- Carries the pivot of the sprung finger that clamps a microscope slide.
- Datum: the pivot's axis, x right, y back; z = 0 on top of the slide holder.
- Slide holder: 1.2 mm sheet to the right of the pivot, with M2 threads at x = 14.5, y = -4.5 and 6.
- The finger turns 30° beneath, in the holder's plane; round the pivot it is a disc 18 mm across. It reaches 67 mm out and hangs only 0.2 mm above the stage, which it must not scrape.
- The finger's stud has a journal 4.96 mm across and 3 mm long, starting at z = 0.
- A cap on the stud, 19.5 mm outside and 15 mm inside, turns above with 0.03 mm of end float. It is screwed down to this float and thread-locked.
- With the holder fully to the right, the fixed guide of its bar lies over x > 11, y > 6.5, from z = 3.5 up.
- The finger's spring stands under the cap. Its fixed leg, 1 mm wire, points down at x = 6.5, y = 1 and ends at z = 0.5. Torque reaches 99 N mm.
- Ethanol wipes. Make 4,000 a year.

A flat plate is enough here: it bears the stud, anchors the spring and bolts to the holder. It is laser-cut from 3 mm 6061-T6, drilled in a jig and anodised.

The thickness equals the stud's journal. The cap is screwed down until finger and cap enclose the plate with just their end float, so the sheet's thickness tolerance does not add to it. Its width of 19.2 mm keeps the finger level. With 0.03 mm of float between cap and disc, across about 19 mm, the tip, 76 mm from the disc's far edge, can drop 0.03 / 19 x 76 = 0.12 mm of the 0.2 mm it has.

The bore is reamed to 5 mm. A 1.2 mm hole takes the spring's leg, which pushes with 99 / 6.6 = 15 N; on 2.5 mm of wire that is 6 MPa.

The plate reaches 18.5 mm to the right, over the holder, where two countersunk M2 screws fix it. With their heads sunk, it passes 0.5 mm under the bar's guide. They stand 10.5 mm apart, so the spring's torque loads them with about 9 N each. The other end is rounded under the cap.

The part in OpenSCAD (millimetres):

```openscad
// Pivot plate.

$fn = 96;
eps = 0.01;

FINGER_AT = [-64, 36];
COIL_R = 6.5;

PIVOT_SCREWS = [for (y = [-4.5, 6]) [-49.5, FINGER_AT[1] + y]];
PIVOT_T = 3;
// x, y and radius of each corner
PIVOT_FLAT = [[-9.6, -9.6, 9.5], [18.5, -9.6, 3], [18.5, 9.6, 3], [-9.6, 9.6, 9.5]];

// A rectangle around the origin; the third number rounds that corner.
module outline(points) {
    hull()
        for (p = points)
            translate([p[0] - sign(p[0]) * p[2], p[1] - sign(p[1]) * p[2]])
                circle(r = p[2]);
}

// A hole through the plate, with an optional 90 degree countersink from the top.
module hole(at, d, countersink = 0) {
    translate([at[0], at[1], -eps])
        cylinder(h = PIVOT_T + 2 * eps, d = d);
    if (countersink > 0) {
        sink = (countersink - d) / 2;
        translate([at[0], at[1], PIVOT_T - sink])
            cylinder(h = sink + eps, r1 = d / 2, r2 = countersink / 2 + eps);
    }
}

difference() {
    linear_extrude(PIVOT_T)
        outline(PIVOT_FLAT);

    hole([0, 0], 5);
    hole([COIL_R, 1], 1.2);
    for (at = PIVOT_SCREWS)
        hole(at - FINGER_AT, 2.2, countersink = 4.8);
}
```
